- Holds the touch display and card reader of a hospital wheelchair in front of the patient.
- Display unit: 81.4 x 93.4 x 6 mm with corners of 5 mm radius, put in from the front and glued; its face should end flush.
- Datum: the display's centre and its back face.
- Support: a metal knuckle, 16 x 38 mm with round ends, centred 23 mm above the datum. Its flat face lies 10 mm behind the display's back. M4 threads on the centre line, 26 and 35 mm above the datum.
- One thin cable arrives from behind, near the display's centre.
- Load: a patient pulls the top edge forward with 200 N.
- Wiped with disinfectant; hands touch every edge.
- 60 a year.

The support's face lies 10 mm behind the display, so a plain tray would leave a gap. The case is a tray with a hump on its back. The hump tapers from 56 x 68 mm down to the knuckle's outline with a 1 mm rim. Such a shape needs a mould or a printer, and at 60 a year nylon powder printing wins. PA12 is also tough enough for the pull.

The tray is 86 x 98 x 8 mm with 2 mm walls and floor. The display has 0.3 mm of room all round and ends flush.

Two M4 screws go in from the front before the display covers them. Their heads sink into a slot in the hump, with 4 mm of nylon left beneath. A 200 N pull at the top edge pries about the knuckle's lower end and loads the upper screw with about 190 N. Under its head that is 6.5 MPa, which nylon bears easily.

A 6 mm hole at the centre passes the cable. The tray's corners and rear edge are rounded for hands and cloths. The outer edge of its front rim and the hump's edge round the knuckle have a 1 mm radius, since hands touch them too and would find them sharp if left square. That leaves 1 mm of flat on the front rim, and on the hump it stays outside the knuckle's outline, so the knuckle keeps its whole seat.

CAD program (CadQuery, mm):

```python
"""Screen case. The origin is the middle of the tray's back, 2 mm behind the display's back; Y points up and Z to the front."""

import cadquery as cq

SCREEN = (86, 98, 8)
SCREEN_AT = (16, 75, -16)
STALK_HALF = 8
KNUCKLE_Y = 98
KNUCKLE_L = 38
HUMP = 8
CASE_SCREWS, CASE_SEAT = [(0, 3), (0, 12)], 4  # from the knuckle's middle
CLEAR = {3: 3.4, 4: 4.5, 5: 5.5, 6: 6.6, 8: 9}  # ISO 273 medium


def oblong(x0, x1, y0, y1, r, z=0):
    """A sketch of a rectangle with rounded corners, at height z."""
    sketch = cq.Sketch().rect(x1 - x0, y1 - y0).vertices().fillet(r)
    return sketch.moved(cq.Location(cq.Vector((x0 + x1) / 2, (y0 + y1) / 2, z)))


(w, h, t), seat = SCREEN, KNUCKLE_Y - SCREEN_AT[1]
screws = [(x, y + seat) for x, y in CASE_SCREWS]

hump = (
    cq.Workplane("XY")
    .placeSketch(
        oblong(-28, 28, -22, h / 2 - 3, 16),
        oblong(-STALK_HALF - 1, STALK_HALF + 1, seat - KNUCKLE_L / 2 - 1, seat + KNUCKLE_L / 2 + 1, STALK_HALF, -HUMP),
    )
    .loft()
)

case = (
    cq.Workplane("XY")
    .rect(w, h)
    .extrude(t)
    .edges("|Z")
    .fillet(7)
    .faces("<Z")
    .edges()
    .fillet(2)
    .faces(">Z")
    .edges()
    .fillet(1)  # the front rim's outer edge
    .union(hump)
    .faces("<Z")
    .edges()
    .fillet(1)  # the hump's edge round the knuckle, before the cable's hole meets it
)

display = cq.Workplane("XY", origin=(0, 0, 2)).rect(w - 4, h - 4).extrude(t - 2).edges("|Z").fillet(5)
screw_seat = (
    cq.Workplane("XY", origin=(0, 0, CASE_SEAT - HUMP))
    .center(0, (screws[0][1] + screws[1][1]) / 2)
    .slot2D(screws[1][1] - screws[0][1] + 2 * 4.3, 2 * 4.3, 90)
    .extrude(2 + HUMP - CASE_SEAT)
)
screw_holes = cq.Workplane("XY", origin=(0, 0, -HUMP)).pushPoints(screws).circle(CLEAR[4] / 2).extrude(HUMP + 2)
cable = cq.Workplane("XY", origin=(0, 0, -HUMP)).circle(6 / 2).extrude(HUMP + 2)  # the cable

result = case.cut(display).cut(screw_seat).cut(screw_holes).cut(cable)
```
